This screw turns a dial's rotation into a fine axial feed of 0.25 mm a turn, over ±5 mm. Distances are from its inner end at mid-travel, where a 3 mm steel ball takes its thrust. A bronze nut, M6 x 0.25, lies from 13.6 to 22.5 mm, and the screw can enter it only from the inner side, through a 6.8 mm bore. A pusher with a 4 mm bore covers the first 7.3 mm; its M1.6 retaining screw sits at 4.4 mm, with its tip 1.1 mm from the axis, and must carry no thrust. The dial seats at 27.5 mm with a 4 mm web and a 4.23 mm square hole, under a knob threaded M4 x 0.5, 7.8 mm deep. Thrust is up to 25 N, and users run the dial into its stops with 325 N mm. The screw itself must stop the outward travel. 900 a year.

Thread wear and the ball's point contact call for steel, so I turn it from hardened and tempered 42CrMo4, both threads in one chucking. The nose is hardened further and ground to 3.94 mm for the pusher's bore.

A 6.6 mm collar ends at 8.6 mm. After 5 mm of outward travel it meets the nut at 13.6 mm. Everything outside it must pass through the nut, so the square's corners are turned to 5.2 mm and the stud is M4.

The dial sits on the shoulder at 27.5 mm and is driven by a 4.2 mm square. At 325 N mm the square sees 325 / (0.208 × 4.2³) = 21 MPa. It is 2.9 mm long in a 4 mm web, so the knob clamps the web and not the square.

The groove for the retaining screw is 2.15 mm wide and 2 mm across its floor. The M1.6 screw floats in it, and the ball alone carries thrust.

The model, in FreeCAD:

```python
"""Spindle."""

import FreeCAD as App
import Part
from FreeCAD import Vector

STROKE = 10
LEAD = 0.25  # mm a turn of a dial
FINE = 0.5  # pitch of the instrument threads
LEAD_IN = 0.3
EDGE = 0.3
NUT_FACE_Z = 13.6
SPINDLE, SPINDLE_NOSE_D, SPINDLE_COLLAR_D, SPINDLE_COLLAR_T, SPINDLE_STUD, SPINDLE_STUD_L = 6, 3.94, 6.6, 1, 4, 11  # M6 x 0.25
SQUARE = 4.2
SQUARE_CORNERS_D = 5.2
SQUARE_L = 2.9
GARTER_Z = 4.4
GARTER_FLOOR = 2
GARTER_W = 2.15
DIAL_FACE = 31.5
DIAL_WEB_T = 4
WEB_Z = DIAL_FACE - DIAL_WEB_T
SPINDLE_COLLAR_Z = NUT_FACE_Z - STROKE / 2


def half_section(profile):
    """Half of a turned piece, from (diameter, z) corners; a third number chamfers the corner."""
    corners = [Vector(d / 2, 0, z) for d, z, *_ in profile]
    points = []
    for i, (corner, (_, _, *size)) in enumerate(zip(corners, profile)):
        if size:
            before, after = corners[i - 1], corners[(i + 1) % len(corners)]
            points.append(corner + (before - corner).normalize() * size[0])
            points.append(corner + (after - corner).normalize() * size[0])
        else:
            points.append(corner)
    return Part.Face(Part.makePolygon(points + [points[0]]))


def relief(thread, pitch, shoulder, way):
    """The run-out groove of a thread that leaves a shoulder toward way: floor diameter, from z, to z."""
    width = 1.1 if pitch <= FINE else 1.5
    return (round(thread - 1.3 * pitch, 2), *sorted((shoulder, shoulder + way * width)))


def groove(floor, z0, z1, outside):
    return half_section([(floor, z0), (outside, z0), (outside, z1), (floor, z1)])


def both(width):
    return (-width / 2, width / 2)


def turned(profile, reliefs=()):
    piece = half_section(profile).revolve(Vector(0, 0, 0), Vector(0, 0, 1), 360)
    outside = max(corner[0] for corner in profile) + 1
    for floor, z0, z1 in reliefs:
        piece = piece.cut(groove(floor, z0, z1, outside).revolve(Vector(0, 0, 0), Vector(0, 0, 1), 360))
    return piece


SPINDLE_PROFILE = [(0, 0), (SPINDLE_NOSE_D, 0, LEAD_IN), (SPINDLE_NOSE_D, SPINDLE_COLLAR_Z - SPINDLE_COLLAR_T), (SPINDLE_COLLAR_D, SPINDLE_COLLAR_Z - SPINDLE_COLLAR_T),
                   (SPINDLE_COLLAR_D, SPINDLE_COLLAR_Z), (SPINDLE, SPINDLE_COLLAR_Z), (SPINDLE, WEB_Z, 0.15), (SQUARE_CORNERS_D, WEB_Z),
                   (SQUARE_CORNERS_D, WEB_Z + SQUARE_L, LEAD_IN), (SPINDLE_STUD, WEB_Z + SQUARE_L), (SPINDLE_STUD, WEB_Z + SPINDLE_STUD_L, EDGE), (0, WEB_Z + SPINDLE_STUD_L)]
SPINDLE_RELIEFS = [relief(SPINDLE, LEAD, SPINDLE_COLLAR_Z, 1), relief(SPINDLE_STUD, FINE, WEB_Z + SQUARE_L, 1), (GARTER_FLOOR, *(GARTER_Z + z for z in both(GARTER_W)))]

spindle = turned(SPINDLE_PROFILE, reliefs=SPINDLE_RELIEFS)
around = Part.makeCylinder(SPINDLE, SQUARE_L, Vector(0, 0, WEB_Z))
square = Part.makeBox(SQUARE, SQUARE, SQUARE_L, Vector(-SQUARE / 2, -SQUARE / 2, WEB_Z))
spindle = spindle.cut(around.cut(square))

result = spindle.removeSplitter()
Part.show(result)
```
